A powered hip joint hangs from two cross tubes between a pair of side plates. One plate design should serve all four places in the machine, so 120 a year. Origin: hip axis; y rearward, z up.

- Drive: 74 mm high, centred on z = 0, with M5 threads at y = 115, 150 and 190 and 6 mm dowels at 130 and 170.
- Guide block: M8 at (323, −17) and (323, 23), 8 mm dowels at (305, −22) and (341, 28).
- 25 mm tubes pass at (323, 53) and (323, −47) without touching; a 22 mm nut neck turns at (263, −10).
- A hand grip's holders fasten with M6 at y = 133.5 and 296, z = −14 and 26. A pad arm takes an M5 at (97, 0).
- The leg link, 73 mm wide, swings in the plate's plane to 30° behind vertical. Keep 25 mm from it.
- Drive torque: 114 N m, shared by two plates.

Strength is easy here: 57 N m on the 74 mm high neck of a 9.53 mm plate is about 7 MPa. Thickness is set by the threads, since the grip's M6 screws and the pad arm's M5 go into the plate itself. I laser-cut it from 6061 and polish it. Every hole goes straight through with no countersink, so the plate works on either face and one shape fits all four places.

The nose starts 88 mm behind the hip axis and has 16 mm corner radii. With the link 30° back, 27 mm remains between them. The plate is only as high as the drive at the front, then widens to 156 mm at the rear to surround both tubes.

Tube holes are 26 mm, so the plate never touches the tubes and only the guide block runs on them. Dowels carry the torque. Their holes are reamed through the mating pieces, so each set is marked and kept together.

The model, in CadQuery:

```python
"""Hip plate, drawn flat: x runs rearward and y up, and the hip axis is at HIP, not at the origin."""

import cadquery as cq

T10 = 9.53
TIGHT = 0.02  # the holes for the 6 mm dowels are this much under size
CLEAR = {2: 2.4, 3: 3.4, 4: 4.5, 5: 5.5, 6: 6.6, 8: 9, 12: 13}
TUBE_D = 25
TUBES = [(205, 1025), (205, 925)]
TIE = (145, 962)
WIDTH_NECK_D = 22
HIP = (-118, 972)
HIP_PLATE_TOP, HIP_PLATE_LOW, HIP_PLATE_REAR = 1052, 896, 235
HIP_NOSE_T = 88
HIP_SCREW_T, HIP_DOWEL_T, PAD_ARM_T = (115, 150, 190), (130, 170), 97
GUIDE_BLOCK_SCREWS = [(205, 955), (205, 995)]
GUIDE_BLOCK_DOWELS = [(187, 950), (223, 1000)]
CLAMP_Y, CLAMP_SCREW_Z = (15.5, 178), (958, 998)
DRUM_R = 37

y, z = HIP
plate = (
    cq.Workplane("XY")
    .polyline([(y + HIP_NOSE_T, z - DRUM_R), (18, z - DRUM_R), (56, HIP_PLATE_LOW), (HIP_PLATE_REAR, HIP_PLATE_LOW), (HIP_PLATE_REAR, HIP_PLATE_TOP),
               (62, HIP_PLATE_TOP), (22, z + DRUM_R), (y + HIP_NOSE_T, z + DRUM_R)])
    .close()
    .extrude(T10)
    .edges("|Z").fillet(16)
)

plate = (
    plate.faces(">Z").workplane(origin=(0, 0, T10))
    .pushPoints(TUBES).hole(TUBE_D + 1)
    .pushPoints([TIE]).hole(WIDTH_NECK_D + 0.6)
    .pushPoints([(y + t, z) for t in HIP_SCREW_T]).hole(CLEAR[5])
    .pushPoints(GUIDE_BLOCK_SCREWS).hole(CLEAR[8])
    .pushPoints([(y + t, z) for t in HIP_DOWEL_T]).hole(6 - TIGHT)
    .pushPoints(GUIDE_BLOCK_DOWELS).hole(8)
    .pushPoints([(y + PAD_ARM_T, z)]).hole(5)
    .pushPoints([(a, b) for a in CLAMP_Y for b in CLAMP_SCREW_Z]).hole(6)
)

result = plate
```
